- Keeps workshop light off a dent while a camera measures it, and holds the ring lamp that lights it.
- Datum: the front face of the lens, which looks straight down. Its barrel is 30 mm in diameter, with 70 mm free above the datum.
- The work is in focus 70 mm below the datum. At least 2 mm of air must remain.
- Lamp: a ring 41.9 mm outside and 8 mm thick, directly below the lens face. Its 3 mm lead leaves upward, 18.5 mm from the axis.
- The whole unit moves up and down through a 56 mm hole in a steel plate.
- Load: its own weight and the lamp's 15 g.
- Some dust and scale. One per machine, ten machines a year.

Everything here is round about the lens axis, so the shield is a sleeve turned from aluminium bar. Black anodising keeps its inside from throwing light back onto the dent.

It is 48 mm outside, which leaves 4 mm all round in the 56 mm hole. Below the lens the bore is 42 mm and runs down 67 mm, so the rim stops 3 mm above the work. The lamp is glued in against the shoulder where the bore narrows, level with the lens face.

Above that shoulder, 20 mm of 30.04 mm bore slides over the barrel, and one M5 set screw holds it. The sleeve weighs about 0.14 kg, so one screw is enough, and the shield comes off for cleaning.

A 3.5 mm hole along the thick upper part takes the lamp's lead. It leaves 1.7 mm of wall to the lens bore.

CAD program (build123d, mm):

```python
"""Light shield. The lens axis is z, upward; heights are from the floor, so the front face of the lens lies at z = 1075."""

import math
from collections import namedtuple
from functools import cache
from build123d import *

UP = (0, 0, 1)
DOWN = (0, 0, -1)
AHEAD = (1, 0, 0)
FAR = (0, 1, 0)
PITCH = {3: 0.5, 4: 0.7, 5: 0.8, 6: 1, 8: 1.25, 10: 1.5, 12: 1.75, 16: 2}
DRILL_POINT = 0.3  # height of a 118 degree point over its diameter
LEAD_IN = 0.8
Bore = namedtuple("Bore", "kind at along d depth blind pitch head sunk", defaults=(False, 0, 0, 0))


def drilled(d, depth, spots, along=DOWN):
    return [Bore("drill", spot, along, d, depth) for spot in spots]


def tapped(size, depth, spots, along=DOWN, blind=False, pitch=None):
    return [Bore("tap", spot, along, size, depth, blind, pitch or PITCH[size]) for spot in spots]


def pilot(hole):
    """Diameter and full depth of the drill that makes this hole."""
    d = {"drill": hole.d, "ream": round(hole.d - 0.3, 1), "tap": math.ceil(round(10 * (hole.d - hole.pitch), 3)) / 10}[hole.kind]
    return d, hole.depth + hole.blind * (1.6 * hole.pitch or 0.5)


def at(x, y, z, up=UP, side=None):
    """A place whose own z points along up, and its own x along side."""
    return Plane((x, y, z), side or (FAR if abs(up[0]) > 0.5 else AHEAD), up).location


def drill(holes):
    """Cuts the listed holes into the part that is being built."""
    tools = []
    for hole in holes:
        r, (small, deep) = hole.d / 2, pilot(hole)
        mouth = [(hole.head / 2, 0), (hole.head / 2, hole.sunk), (r, hole.sunk)] if hole.sunk else [(hole.head / 2, 0), (r, hole.head / 2 - r)] if hole.head else [(r, 0)]
        end = [(small / 2, hole.depth), (small / 2, deep), (0, deep + DRILL_POINT * small)] if hole.blind else [(0, hole.depth)]
        section = Face(Wire.make_polygon([(x, 0, z) for x, z in [(0, 0), *mouth, (r, hole.depth), *end]]))
        tools.append(Solid.revolve(section, 360, Axis.Z).moved(at(*hole.at, hole.along)))
    add(tools, mode=Mode.SUBTRACT)


def stepped(z, *steps, inside=False, edge=LEAD_IN):
    """The (r, z) outline of a shaft or bore that rises from z in steps of (diameter, length), with a lead-in on each outer corner."""
    points, way = [], 1 if inside else -1
    for k, (d, length) in enumerate(steps):
        r, low, high = d / 2, k == 0 or way * (steps[k - 1][0] - d) > 2 * edge, k == len(steps) - 1 or way * (steps[k + 1][0] - d) > 2 * edge
        points += [(r + way * edge, z), (r, z + edge)] if low else [(r, z)]
        z += length
        points += [(r, z - edge), (r + way * edge, z)] if high else [(r, z)]
    return points


def half_section(outside, inside=()):
    """The sketch that is revolved into a turned piece; the bore may be blind at either end."""
    low, high = outside[0][1], outside[-1][1]
    bore = [*([] if inside and inside[0][1] <= low else [(0, low), *([(0, inside[0][1])] if inside and inside[0][0] else [])]), *inside]
    bore += [] if inside and inside[-1][1] >= high else [*([(0, inside[-1][1])] if inside and inside[-1][0] else []), (0, high)]
    with BuildSketch(Plane.XZ) as section:
        Polygon(*outside, *bore[::-1], align=None)
    return section.sketch


LENS_D = 30
LENS_Z = 1075
SHIELD_Z = 1008
SHIELD_D = 48
SHIELD_BORE = 42
SHIELD_GRIP = 20
LIGHT_LEAD_Y = -18.5
LENS_BORE = LENS_D + 0.04
SHIELD_TOP = LENS_Z + SHIELD_GRIP
SHIELD_OUT = stepped(SHIELD_Z, (SHIELD_D, SHIELD_TOP - SHIELD_Z), edge=0.5)
SHIELD_IN = stepped(SHIELD_Z, (SHIELD_BORE, LENS_Z - SHIELD_Z), (LENS_BORE, SHIELD_GRIP), inside=True, edge=0.5)
SHIELD_SCREW_Z = LENS_Z + SHIELD_GRIP / 2
SHIELD_HOLES = tapped(5, (SHIELD_D - LENS_D) / 2 + 1, [(-SHIELD_D / 2, 0, SHIELD_SCREW_Z)], AHEAD) + drilled(3.5, SHIELD_GRIP, [(0, LIGHT_LEAD_Y, SHIELD_TOP)])


@cache
def make_light_shield():
    with BuildPart() as shield:
        revolve(half_section(SHIELD_OUT, SHIELD_IN), Axis.Z)
        drill(SHIELD_HOLES)
    return shield.part


result = make_light_shield()
```
